Design the front half of the cover round a delivery robot's base. Datum: the floor under the drive axle's middle; x to the left, y forward, in mm.

- It must clear the casters: axes at x ±190, y 260, sweep radius 69, wheels 75 high.
- Ultrasonic heads, 14 across, look out at x ±83 and ±109, z 137.
- Charging strips, 76 x 22, show at z 60 and 109.
- A scanner, 54 across, rises through the top at x 180, y 303, and sees above z 214.
- Brake handles, 14 thick, move at both sides from y 95, z 101 to y 79, z 132; a hand must reach them.
- Two slots, 17 x 8.6, in the sensor bracket at x ±96, y 338, z 155 are there to carry the nose.
- Side rails, with faces at x ±228 that lean in by 3 degrees toward the top, have M4 threads at y 40 and 175, z 191. A 12 mm cable boss enters on the right at y 137, z 80.
- The rear half meets it at y 0. Room: x ±250, y 375; ground clearance 30.
- 100 a year; tools under 5,000 euros.

One vacuum-formed ABS shell with a 2.3 mm wall covers the whole front. It is closed at the top and widens downward with 3 degrees of draft, so it leaves the mould freely. The router then opens the top but keeps an inward ledge, which stiffens the edge and stays 3 mm off the scanner.

The nose reaches down to 35 mm. The sides end at 65 mm and rise to 122 mm over the casters, and the lower corners are cut away so that the wheels can swing out.

Sensor holes of 18 mm and strip windows of 80 x 26 mm leave 2 mm all round, as a formed shell is not exact. The handle openings are 52 x 74 mm, enough for fingers and the handle's travel. Side screws pass 5.5 mm holes, the cable boss one of 14 mm. Two tongues of 16 x 8 mm, separate parts cemented inside the nose, carry it in the bracket's slots. The shell ends 0.5 mm short of the axle line, half of the seam.

The model, in CadQuery:

```python
"""Front skirt. The origin is the brief's, but y points backward here: the nose lies toward -y."""

import math
import cadquery as cq

SIDES = (1, -1)
HALF_W = 235
MAT_HOLE = 14
DRAFT = 3
LEAN = math.tan(math.radians(DRAFT))
BASE_T, BASE_EDGE = 2.3, 7  # wall as formed; radius round the top edge
SKIRT_X, SKIRT_Y, SKIRT_R, SKIRT_Z0, SKIRT_Z1 = 229, 352, 49, 35, 214
SEAM = 1  # between the front and rear halves
LEDGE_X, LEDGE_Y = 210, 317  # inner edge of the ledge at the top
END_ARCH = [(60, 20), (140, 100), (260, 100), (260, 20)]  # caster arch from the front, x and z
SIDE_ARCH = [(-10, 65), (170, 65), (240, 122), (300, 122), (335, 95), (335, 30), (-10, 30)]  # from the side, y (counted forward) and z
SONAR_Z = 137
SONAR_PITCH = 26
SONAR_HOLE = 18
SONAR_X = 96
STRIP_W = 76
STRIP_H = 22
STRIP_Z = (109, 60)
LIDAR_X = SKIRT_X - SKIRT_R
LIDAR_Y = SKIRT_Y - SKIRT_R
SHELL_SCREWS = (40, 175)
SKIRT_SCREW_Z = 191
EDGE_SOCKET = (-137, 80)
HANDLE_PORT, HANDLE_PORT_AT = (52, 74, 16), (-94, 120)  # opening for the brake handle on each side


def level(z):
    return cq.Workplane("XY", origin=(0, 0, z))


def across(y, z=0):
    """Workplane with x and z as they are; it extrudes toward -y."""
    return cq.Workplane("XZ", origin=(0, y, z))


def along(x, y=0, z=0):
    """Workplane with y and z as they are; it extrudes toward +x."""
    return cq.Workplane("YZ", origin=(x, y, z))


def rounded(w, h, r):
    return cq.Sketch().rect(w, h).vertices().fillet(r)


CLEAR = {3: 3.4, 4: 4.5, 5: 5.5, 6: 6.6, 8: 9}


def skirt_body(inset=0, past=0):
    """A drafted body with a rounded edge at its closed top, less inset."""
    sections = []
    for z in (SKIRT_Z0 - past, SKIRT_Z1 - inset):
        grow = (SKIRT_Z1 - z) * LEAN - inset
        section = rounded(2 * (SKIRT_X + grow), 2 * (SKIRT_Y + grow), SKIRT_R + grow)
        sections.append(section.moved(cq.Location(cq.Vector(0, 0, z))))
    body = cq.Workplane("XY").placeSketch(*sections).loft(ruled=True)
    return body.faces(">Z").edges().fillet(BASE_EDGE - inset)


def ledge_opening():
    opening = level(SKIRT_Z1 - 5).rect(2 * LEDGE_X, 2 * LEDGE_Y).extrude(10).edges("|Z").fillet(20)
    width = 2 * (LEDGE_X - LIDAR_X)
    scanner = level(SKIRT_Z1 - 5).center(LIDAR_X, -LIDAR_Y + 20).slot2D(40 + width, width, 90).extrude(10)
    return opening.union(scanner)


def end_arch():
    return (
        across(-LIDAR_Y + 10)
        .polyline(END_ARCH)
        .close()
        .extrude(90)
        .edges("|Y")
        .filter(lambda e: abs(e.Center().x - END_ARCH[1][0]) < 1)
        .fillet(25)
    )


def side_cut():
    return (
        along(-HALF_W - 20)
        .polyline([(-y, z) for y, z in SIDE_ARCH])
        .close()
        .extrude(2 * (HALF_W + 20))
        .edges("|X")
        .filter(lambda e: (round(-e.Center().y), round(e.Center().z)) in SIDE_ARCH[1:4])
        .fillet(20)
    )


def handle_port():
    return along(-HALF_W - 20, *HANDLE_PORT_AT).placeSketch(rounded(*HANDLE_PORT)).extrude(2 * (HALF_W + 20))


def shell_seats(x, closed, z):
    """Seats of the screws on the sloping sides."""
    tilt = math.copysign(DRAFT, closed - z)
    return [
        cq.Location((s * (x + abs(closed - z) * LEAN), -y, z), (0, s * (90 - tilt), 0))
        for s in SIDES
        for y in SHELL_SCREWS
    ]


SONAR_EYES = [(s * SONAR_X + e * SONAR_PITCH / 2, SONAR_Z) for s in SIDES for e in SIDES]

skirt = skirt_body().cut(skirt_body(BASE_T, 1))
skirt = skirt.intersect(across(-SEAM / 2).rect(1000, 1000).extrude(500))
skirt = skirt.cut(ledge_opening()).cut(side_cut())

arch = end_arch()
skirt = skirt.cut(arch).cut(arch.mirror("YZ"))
for z in STRIP_Z:
    skirt = skirt.cut(across(-LIDAR_Y + 10, z).placeSketch(rounded(STRIP_W + 4, STRIP_H + 4, 6)).extrude(90))

skirt = skirt.cut(across(-LEDGE_Y).pushPoints(SONAR_EYES).circle(SONAR_HOLE / 2).extrude(60))
for seat in shell_seats(SKIRT_X, SKIRT_Z1, SKIRT_SCREW_Z):
    skirt = skirt.cut(cq.Workplane(cq.Plane(seat)).cylinder(10, CLEAR[5] / 2))
skirt = skirt.cut(along(-LEDGE_X, *EDGE_SOCKET).circle(MAT_HOLE / 2).extrude(-40))
skirt = skirt.cut(handle_port())

result = skirt
```
